On each side of a mobile robot one swinging arm ties a drive wheel to a rear castor so that both stay on uneven floor. From the ground under the drive axle, with y to the rear and z up, it takes a gearbox with a Ø40 pilot and four M5 screws on Ø52, set at 45° to y and z, at y 0, z 80, a Ø40 pivot sleeve at y 90, z 85, and the castor's pad, whose top lies at z 108 from y 279 to 371. The floor plate's top at z 37 has to stop the swing at 5° either way; the pivot presses down with 710 N, of which the wheel takes 72 %, 35 mm outboard of the arm's middle plane, and 120 are needed a year.

All three connections lie in one plane, so a flat piece will do: 10 mm S235 plate, cut by laser, with the gearbox holes drilled. Sleeve and castor pad are welded on.

The wheel's 0.72 x 710 ≈ 510 N acts 35 mm to the side and twists the plate with 18 N m. Between gearbox and pivot the plate is about 58 mm deep, which gives 3 x 18,000 / (58 x 10²) ≈ 9 MPa.

The outline also makes the stops. A lobe of radius 35.2 round the gearbox lands on the floor plate when the wheel has dropped 5°, and a heel of radius 10 at y 220 lands at the other end. No separate buffers are needed.

The gearbox and sleeve holes are 0.2 mm over their Ø40 mates. Behind the heel the lower edge runs straight along z 108 to sit on the pad, and an 80 x 32 slot lies behind the pivot.

The model, in FreeCAD:

```python
"""Rocker. In y and z of the base. The lobe round the gearbox and the heel meet the floor plate at the ends of its swing, which lets the wheel
down 18 mm under the line of the castors; the foot of a 1 in 12 ramp takes 13.5."""

import math
import FreeCAD as App
import Part
from FreeCAD import Vector

FLOOR_Z, FLOOR_T = 33, 4
WHEEL_D = 160
CASTOR_Y = 325
CASTOR_HEIGHT = 100
CASTOR_PAD = (92, 82, 8)
PIVOT_Y = 90
PIVOT_Z = 85
ROCKER_T = 10
ROCKER_SWING = 5
BOSS_D = 40
HEEL_Y = 220
HEEL_R = 10
GEARBOX_PILOT = 40
GEARBOX_PCD = 52
FLOOR_TOP = FLOOR_Z + FLOOR_T
CLEAR = {2.5: 2.9, 3: 3.4, 4: 4.5, 5: 5.5, 6: 6.6, 8: 9}


def sin(angle):
    return math.sin(math.radians(angle))


def cos(angle):
    return math.cos(math.radians(angle))


def bolt_circle(r, count, start=0):
    return [(r * cos(start + 360 * k / count), r * sin(start + 360 * k / count)) for k in range(count)]


def disc(x, y, r):
    """A round as thick as the rocker."""
    return Part.makeCylinder(r, ROCKER_T, Vector(x, y, -ROCKER_T / 2))


def slot(x, y, length, width, angle):
    """A slot as thick as the rocker, by its overall length."""
    r, c, z = width / 2, (length - width) / 2, -ROCKER_T / 2
    wire = Part.Wire([
        Part.LineSegment(Vector(-c, -r, z), Vector(c, -r, z)).toShape(),
        Part.Arc(Vector(c, -r, z), Vector(c + r, 0, z), Vector(c, r, z)).toShape(),
        Part.LineSegment(Vector(c, r, z), Vector(-c, r, z)).toShape(),
        Part.Arc(Vector(-c, r, z), Vector(-c - r, 0, z), Vector(-c, -r, z)).toShape(),
    ])
    shape = Part.Face(wire).extrude(Vector(0, 0, ROCKER_T))
    shape.Placement = App.Placement(Vector(x, y, 0), App.Rotation(Vector(0, 0, 1), angle))
    return shape


def gearbox_screws():
    return [(x, y + WHEEL_D / 2) for x, y in bolt_circle(GEARBOX_PCD / 2, 4, 45)]


pad, room = CASTOR_HEIGHT + CASTOR_PAD[2], PIVOT_Z - FLOOR_TOP
lobe_r = room - PIVOT_Y * sin(ROCKER_SWING) - (PIVOT_Z - WHEEL_D / 2) * cos(ROCKER_SWING)
heel_z = PIVOT_Z - (room - HEEL_R - (HEEL_Y - PIVOT_Y) * sin(ROCKER_SWING)) / cos(ROCKER_SWING)

points = [(HEEL_Y + HEEL_R, heel_z), (HEEL_Y + 22, pad), (CASTOR_Y + 38, pad), (CASTOR_Y + 38, pad + 14),
          (HEEL_Y, pad + 32), (0, pad - 4), (0, 52), (PIVOT_Y, 56), (HEEL_Y - HEEL_R, heel_z + 10), (HEEL_Y - HEEL_R, heel_z)]
points = [Vector(x, y, -ROCKER_T / 2) for x, y in points]
heel = Part.Arc(points[-1], Vector(HEEL_Y, heel_z - HEEL_R, -ROCKER_T / 2), points[0]).toShape()
outline = Part.Wire(Part.makePolygon(points).Edges + [heel])

rocker = Part.Face(outline).extrude(Vector(0, 0, ROCKER_T))
corners = [e for e in rocker.Edges if abs(e.CenterOfMass.z) < 0.01 and e.CenterOfMass.y > pad + 1]
rocker = rocker.makeFillet(10, corners)
rocker = rocker.fuse(disc(0, WHEEL_D / 2, lobe_r)).removeSplitter()

cuts = [
    disc(0, WHEEL_D / 2, GEARBOX_PILOT / 2 + 0.1),
    disc(PIVOT_Y, PIVOT_Z, BOSS_D / 2 + 0.1),
    slot(HEEL_Y - 40, PIVOT_Z + 14, 80, 32, 10),
]
cuts += [disc(x, y, CLEAR[5] / 2) for x, y in gearbox_screws()]
rocker = rocker.cut(cuts)

result = rocker
Part.show(result)
```
